We need a lid for the service opening at the shoulder end of a robot's hollow upper arm. Two trunk cables also enter through it.

Take the joint axis as zero, x toward the elbow. The opening is a circle of 72 mm radius joined to a 46 mm wide slot whose round end is centred at x = 115; the inner corners between the two are rounded 30 mm. Eight M4 threads surround it at (131.6, ±23.8), (59.8, ±50.1), (-8.2, ±77.6) and (-68.9, ±36.6). A 1 mm rubber gasket lies between. The cables pass on the axis in a split M40 gland, whose thread is 14 mm long with a lock nut 7 mm thick and 50 mm across.

Someone may pull 200 N on the cables. Dusty indoor air; technicians take the lid off with hand tools. It moves with the arm, so keep it light. Quantity: 300 a year.

A flat lid is enough, because the gland brings its own thread and nut. I use 3 mm 5052 sheet, laser-cut, tumbled and painted. It is light and leaves 4 mm of the gland's thread for its gasket and spare.

The outline is the opening enlarged by 12 mm all round, so the gasket gets an even band and the screws run along its middle. Neighbouring screws are at most 77 mm apart. The hole for the gland is 40.4 mm, on the axis.

With 200 N on the nut's rim and the sheet held at 78 mm radius, the plate formula gives about 40 MPa at the gland's hole and about 0.4 mm of bulge, so no rib or pressed edge is needed. The inner corners between circle and slot are rounded 18 mm, which follows the opening's own curve.

CAD program (build123d, mm):

```python
"""J2 cover."""

import math
from build123d import *

ARM_LONG = 515
DRAFT = 1.25
CLEARANCE = {3: 3.4, 4: 4.5, 5: 5.5, 6: 6.6, 8: 9, 10: 11, 12: 13.5, 14: 15.5}
ARM_BLEND = 30
ARM_MOUTH_R, ARM_MOUTH_WIDE = (72, 57), 46  # a keyhole at each end of the arm, shoulder (J2) and elbow (J3): radius of each circle, width of both slots
ARM_COVER_THICK = 3
ARM_COVER_LAP = 12
ARM_COVER_ANGLES, ARM_COVER_TIP = (40, 96, 152), 55  # its screws, to both sides: round the hub, and round the slot's end
GLAND_THREAD = 40
ARM_CLAMPS = (115, 425)
UP = (0, 0, 1)
FAR = (0, 1, 0)
REAR = (1, 0, 0)
ADD = Mode.ADD
CUT = Mode.SUBTRACT


def facing(at, out, across=None):
    """The plane through a point with its normal along out."""
    return Plane(at, across or (FAR if out[0] else REAR), out)


def polar(r, angle, centre=(0, 0)):
    return centre[0] + r * math.cos(math.radians(angle)), centre[1] + r * math.sin(math.radians(angle))


def lean(length, angle=DRAFT):
    return length * math.tan(math.radians(angle))


def arm_cover_spots(k):
    """The screws of the cover at J2 or at J3, about that axis."""
    _, r, reach = KEYHOLES[k]
    half = [polar((ARM_MOUTH_WIDE + ARM_COVER_LAP) / 2, ARM_COVER_TIP, (abs(reach), 0)), *(polar(r + ARM_COVER_LAP / 2, angle) for angle in ARM_COVER_ANGLES)]
    return [(u if reach > 0 else -u, way * v) for way in (1, -1) for u, v in half[::way]]


KEYHOLES = [(hub, r, clamp - hub) for hub, r, clamp in zip((0, ARM_LONG), ARM_MOUTH_R, ARM_CLAMPS)]


def outline(points, plane=Plane.XY):
    """A closed sketch through (u, v) corners; a third number rounds that corner."""
    twice_area = sum(a[0] * b[1] - b[0] * a[1] for a, b in zip(points, [*points[1:], points[0]]))
    with BuildSketch(plane) as sketch:
        Polygon(*[p[:2] for p in (points if twice_area > 0 else points[::-1])], align=None)
        for p in points:
            if len(p) > 2:
                fillet(sketch.vertices().sort_by_distance((p[0], p[1], 0))[0], p[2])
    return sketch.sketch


def slot(a, b, wide, plane=Plane.XY):
    with BuildSketch(plane) as sketch:
        SlotCenterPoint(((a[0] + b[0]) / 2, (a[1] + b[1]) / 2), b, wide)
    return sketch.sketch


def turned(profile, plane=Plane.XY, mode=ADD):
    """Revolves a (radius, height) profile about the plane's normal."""
    revolve(outline(profile, Plane(plane.origin, plane.x_dir, -plane.y_dir)), Axis(plane.origin, plane.z_dir), mode=mode)


def drill(*patterns):
    """Threads stand at their major diameter; blind holes end in the drill's point."""
    for h in patterns:
        r = h.d / 2
        wall = [(h.sink[0] / 2, 0), (h.sink[0] / 2, -h.sink[1]), (r, -h.sink[1])] if h.sink else [(r, 0)]
        if h.countersink:
            wall = [(h.countersink / 2, 0), (r, r - h.countersink / 2)]
        if h.thread:
            wall = [(h.thread / 2, 0), (h.thread / 2, -h.thread_deep)] + ([] if h.through else [(r, -h.thread_deep)])
        end = [(0, -h.depth)] if h.through else [(0, -h.depth - lean(r, 20))]
        with BuildPart(mode=Mode.PRIVATE) as hole:
            turned([(0, 0), *wall, *([] if h.thread and h.through else [(r, -h.depth)]), *end])
        with Locations(*[facing(at, h.out) for at in h.at]):
            add(hole.part, mode=CUT)


def keyhole(k, lap=0, plane=Plane.XY):
    """The keyhole at J2 or at J3, about that axis, and so much larger all round."""
    _, r, reach = KEYHOLES[k]
    half = ARM_MOUTH_WIDE / 2 + lap
    with BuildSketch(plane) as sketch:
        Circle(r + lap)
        add(slot((0, 0), (reach, 0), 2 * half))
        fillet([v for v in sketch.vertices() if abs(abs(v.Y) - half) < 0.01 and abs(v.X) < r + lap], ARM_BLEND - lap)
    return sketch.sketch


def pierce(d, spots):
    with Locations(*spots):
        Circle(d / 2, mode=CUT)


def flat_piece(sketch, thick, *patterns):
    with BuildPart() as piece:
        extrude(sketch, thick, dir=UP)
        drill(*patterns)
    return piece.part


def arm_cover_blank(k):
    """Shuts a keyhole of the upper arm, and carries the trunks' gland"""
    with BuildSketch() as blank:
        add(keyhole(k, ARM_COVER_LAP))
        pierce(GLAND_THREAD + 0.4, [(0, 0)])
        pierce(CLEARANCE[4], arm_cover_spots(k))
    return blank.sketch


result = flat_piece(arm_cover_blank(0), ARM_COVER_THICK)
```
